This countershaft carries the drive of a portable drill from its second gear stage to its third, at about 1,320 rpm and 4.5 N m. From the underside of its lower bearing, a 608 (8 mm bore, 7 mm wide), the third-stage wheel lies at 8.5 to 19 mm: module 1.25, 38 teeth, profile shift -0.3, centre distance 31.875 mm. The second-stage wheel, 10 mm bore and 8 mm wide with a 3 x 3 x 6 key, sits at 20 to 28 mm; a 1 mm washer and then an 8 mm needle bearing without inner ring, at 39.5 to 47.5 mm, close the top. The shaft runs in grease and needs some end play, and 3,000 are wanted yearly.

The needles run straight on the shaft and the teeth are small, so both need a hard skin on a tough core. That means 16MnCr5, turned, hobbed, case-hardened and ground.

The pinion is cut on the shaft itself. Thirteen teeth with a shift of +0.3 escape undercutting and match the wheel's -0.3 at the standard centre distance. It is 12 mm long and overlaps the wheel at both ends. The tooth force is 4.5 N m / 8.1 mm = 550 N, only 42 N/mm² of face width times module.

Below the pinion an 11 mm collar, 1 mm high, rests on the bearing's inner ring and keeps the 19.5 mm teeth off the outer one. Collar and wheel seat are both smaller than the tooth roots, so the hob runs out freely. The wheel is pressed on a 10.025 mm seat against the pinion's end. The seat stops at 38.1 mm, which leaves 0.4 mm of end play.

The model, in CadQuery:

```python
"""Second shaft."""

from math import acos, cos, pi, radians, sin, tan
import cadquery as cq

EDGE = 0.5
STAGES = [(0.7, 11, 54), (1, 13, 40), (1.25, 13, 38)]
SHIFT = 0.3
BACKLASH = 0.08
B608 = (8, 22, 7)
HK0808 = (8, 12, 8)
SECOND_Z = 234.5
NEEDLE_Z = 274
SECOND_WHEEL_Z = 254.5
WHEEL_W = 8
WHEEL_BORE = 10
PRESS = 0.025
WHEEL_KEY = (3, 6)
KEY_PRESS = 0.02
END_PLAY = 0.4


def stepped(steps, z=0, edge=EDGE):
    """The (radius, height) profile of a shaft from its (diameter, top) steps, with both ends chamfered."""
    points = []
    for d, top in steps:
        points += [(d / 2, z), (d / 2, top)]
        z = top
    (r0, z0), (r1, z1) = points[0], points[-1]
    return [(r0 - edge, z0), (r0, z0 + edge), *points[1:-1], (r1, z1 - edge), (r1 - edge, z1)]


def turned(profile):
    points = [(0, profile[0][1]), *profile, (0, profile[-1][1])]
    return cq.Workplane("XZ").polyline(points).close().revolve(360, (0, 0, 0), (0, 1, 0))


def tip_d(module, teeth, shift=0):
    return module * (teeth + 2 + 2 * shift)


def gear(module, teeth, width, z, shift=0):
    """An involute gear of 20 degrees with a tooth on +x, standing on z."""
    pressure, pitch_r = radians(20), module * teeth / 2
    base, tip, root = pitch_r * cos(pressure), tip_d(module, teeth, shift) / 2, pitch_r + module * (shift - 1.25)

    def polar(r, angle):
        return r * cos(angle), r * sin(angle)

    def flank(r, middle, side):
        roll = acos(min(1, base / r))
        half = (pi / 2 + 2 * shift * tan(pressure) - BACKLASH / module) / teeth + tan(pressure) - pressure - tan(roll) + roll
        return polar(r, middle + side * half)

    radii = [root + (tip - root) * share for share in (0, 0.25, 0.5, 0.75, 1)]
    outline = cq.Workplane("XY", origin=(0, 0, z)).moveTo(*flank(root, 0, -1))
    for i in range(teeth):
        middle, following = 2 * pi * i / teeth, 2 * pi * (i + 1) / teeth
        outline = (
            outline.spline([flank(r, middle, -1) for r in radii[1:]], includeCurrent=True)
            .threePointArc(polar(tip, middle), flank(tip, middle, 1))
            .spline([flank(r, middle, 1) for r in radii[-2::-1]], includeCurrent=True)
            .threePointArc(polar(root, (middle + following) / 2), flank(root, following, -1))
        )
    return outline.close().extrude(width)


def keyseat_floor(d, key):
    return d / 2 - 0.6 * key[0]


def keyseat(d, key, z):
    """The seat of a parallel key, DIN 6885 A, along z."""
    width = key[0] - KEY_PRESS
    return cq.Workplane("YZ", origin=(keyseat_floor(d, key), 0, z)).slot2D(key[1], width, 90).extrude(width)


SHOULDER_Z = NEEDLE_Z - 1 - END_PLAY


def countershaft_profile(stage, foot, wheel_z):
    """Lower journal, shoulder, pinion, wheel's seat and upper journal, from the lower bearing's underside."""
    tip = tip_d(*STAGES[stage][:2], SHIFT)
    steps = [(B608[0], foot + B608[2]), (11, foot + B608[2] + 1), (tip, wheel_z), (WHEEL_BORE + PRESS, SHOULDER_Z), (HK0808[0], NEEDLE_Z + HK0808[2])]
    return stepped([(d, z - foot) for d, z in steps], 0.3)


stage = 2
foot = SECOND_Z
wheel_z = SECOND_WHEEL_Z

profile = countershaft_profile(stage, foot, wheel_z)
module, teeth = STAGES[stage][:2]
pinion_z = B608[2] + 1

result = (
    turned([(min(r, 5.5), z) for r, z in profile if r <= 5.5 or z == wheel_z - foot])
    .union(gear(module, teeth, wheel_z - foot - pinion_z, pinion_z, SHIFT))
    .cut(keyseat(WHEEL_BORE, WHEEL_KEY, wheel_z - foot + WHEEL_W / 2))
)
```
